Below a freely swinging pulley block, a 5 mm wire rope hangs between two parallel guides. When the load drifts sideways, the rope leans on a guide and turns the block with it, so the rope stays true to its groove. This part is one such guide. Datum: the sheave's axis.

- The rope hangs 80 mm ahead of the axis, midway between the guides.
- Each guide sits under the lower edge of a 4 mm plate. The edges are 325 mm down and 44 mm apart between middles. They run from 205 mm ahead of the axis to 45 mm behind it.
- The trolley speeds up at about 1.5 m/s², so the rope swings fore and aft.
- The side force is only what tilts the block.
- The rope must not meet a sharp edge. 48 a year.

The rope should always meet something round, wherever it swings. A speed-up of 1.5 m/s² leans the rope 8.7°, and it may overshoot to twice that: about 107 mm each way at this depth. A length of 270 mm, from 222 mm ahead of the axis to 48 mm behind it, gives at least 128 mm each way and covers the plate's edge at both ends.

Round tube, 30 x 2.5 mm in S235, welds straight onto the plate's edge and needs only a saw cut. With 44 mm between middles it leaves a 14 mm gap, so a plumb rope has 4.5 mm of air on each side and touches only when the load drifts. The tube also stands 13 mm proud of the plate, which keeps the rope off the plate's edge.

The model, in CadQuery:

```python
"""Guide tube, drawn upright about its own centre line.

z = 0 is its front end, 222 ahead of the sheave's axis, and z runs back along the track. In place the centre line lies level, 340 below the sheave's axis.
"""

import cadquery as cq

GUIDE_TUBE = (30, 2.5, 270)


def round_tube(d, wall, length):
    return cq.Workplane("XY").circle(d / 2).circle(d / 2 - wall).extrude(length)


result = round_tube(*GUIDE_TUBE)
```
